A two-wheel drive head hangs in this piece, free to rock sideways, and the piece itself turns with a kingpin above.

From the kingpin's axis, and from the ground up:
- Drive head: end faces 120 ahead and behind, reaching up to 120; top at 134, reaching only 104 ahead and behind, so its corners are free for a fold.
- Rocking axis: fore and aft at 95 high. A 10 mm shoulder screw at each end runs in a flanged plastic bush, 12 outside, 7 long; allow 1.4 for the flange.
- Kingpin: flange 80, spigot 35.6, four M6 threads on a 64 circle. Its flange sits at 144. Cables pass down its bore.
- A stop post: M8, 74 behind the axis, standing up.
- Bearing housing above: begins at 155.

The head should rock nearly 3° each way and then meet a firm stop. The tyres push with 900 N at the ground while springs press down with 552 N. 200 a year.

An upside-down U spans the head in one piece: 8 mm S235, 80 wide, laser-cut and folded twice at R10. Its legs stand 121.4 from the axis, which leaves 1.4 for each bush flange.

The worst section is the web beside the kingpin's flange. On the loaded leg, 900 N acts 45 below the web's middle, with 352 N of tipping reaction and 276 N of spring load 85 out. Together that is 94 N m over 80 x 8² / 6 = 853 mm³, or 110 MPa, under half the yield.

The web's underside is 2 mm above the head. With a web 80 wide, the head meets it after 2.8°, so the yoke is its own rocking stop.

Folding shifts holes, so the 12 mm bush seats are reamed afterwards, in line. The kingpin's screws come from below and are countersunk, because a head would use up that 2 mm. A 36 mm hole takes the spigot and lets the cables through.

The model, in FreeCAD:

```python
"""Yoke. Its web is the stop of the head's rocking."""

import math

import FreeCAD as App
import Part
from FreeCAD import Vector

PLATE_T = 10
HEAD_END = 110
HEAD_Z = (32, 128)
COVER_T = 6
ROCK_Z, ROCK_GAP, YOKE_T, YOKE_R, YOKE_W, PIVOT_BORE, PIVOT_GAP = 95, 2, 8, 10, 80, 11.98, 1.4  # the gap holds the flange of a bush
YOKE_Z, YOKE_X = HEAD_Z[1] + COVER_T + ROCK_GAP, HEAD_END + PLATE_T + PIVOT_GAP  # its inner faces
KINGPIN_PILOT = 36
KINGPIN_PCD = 64
STOP_R = 74
CLEAR = {3: 3.4, 4: 4.5, 5: 5.5, 6: 6.6, 8: 9, 10: 11, 12: 13.5}
SUNK = 2.24  # head of an ISO 10642 screw, in diameters
UP = Vector(0, 0, 1)


def circle_of(diameter, z=0):
    angles = [math.radians(a) for a in (45, 135, 225, 315)]
    return [Vector(diameter / 2 * math.cos(a), diameter / 2 * math.sin(a), z) for a in angles]


def countersinks(places, m, depth):
    """Clearance holes for ISO 10642 screws."""
    cone = (SUNK * m - CLEAR[m]) / 2
    tools = []
    for place in places:
        head = Part.makeCone(SUNK * m / 2, CLEAR[m] / 2, cone, place, UP)
        shank = Part.makeCylinder(CLEAR[m] / 2, depth - cone, place + UP * cone, UP)
        tools.append(head.fuse(shank))
    return tools


def rounded_block(x, z0, z1, radius):
    """A block across the yoke's width, with its two upper edges rounded."""
    block = Part.makeBox(2 * x, YOKE_W, z1 - z0, Vector(-x, -YOKE_W / 2, z0))
    edges = [e for e in block.Edges
             if abs(e.CenterOfMass.y) < 1e-6 and abs(e.CenterOfMass.z - z1) < 1e-6]
    return block.makeFillet(radius, edges)


foot = ROCK_Z - 18
outside = rounded_block(YOKE_X + YOKE_T, foot, YOKE_Z + YOKE_T, YOKE_R + YOKE_T)
inside = rounded_block(YOKE_X, foot, YOKE_Z, YOKE_R)
yoke = outside.cut(inside)

for s in (-1, 1):
    # reamed to 12 H7; drawn 0.02 small, as the bushes are pressed in
    yoke = yoke.cut(Part.makeCylinder(PIVOT_BORE / 2, YOKE_T, Vector(s * YOKE_X, 0, ROCK_Z), Vector(s, 0, 0)))
yoke = yoke.cut(Part.makeCylinder(KINGPIN_PILOT / 2, YOKE_T, Vector(0, 0, YOKE_Z)))
for tool in countersinks(circle_of(KINGPIN_PCD, YOKE_Z), 6, YOKE_T):
    yoke = yoke.cut(tool)
yoke = yoke.cut(Part.makeCylinder(8 / 2, YOKE_T, Vector(-STOP_R, 0, YOKE_Z)))

result = yoke.removeSplitter()
Part.show(result)
```
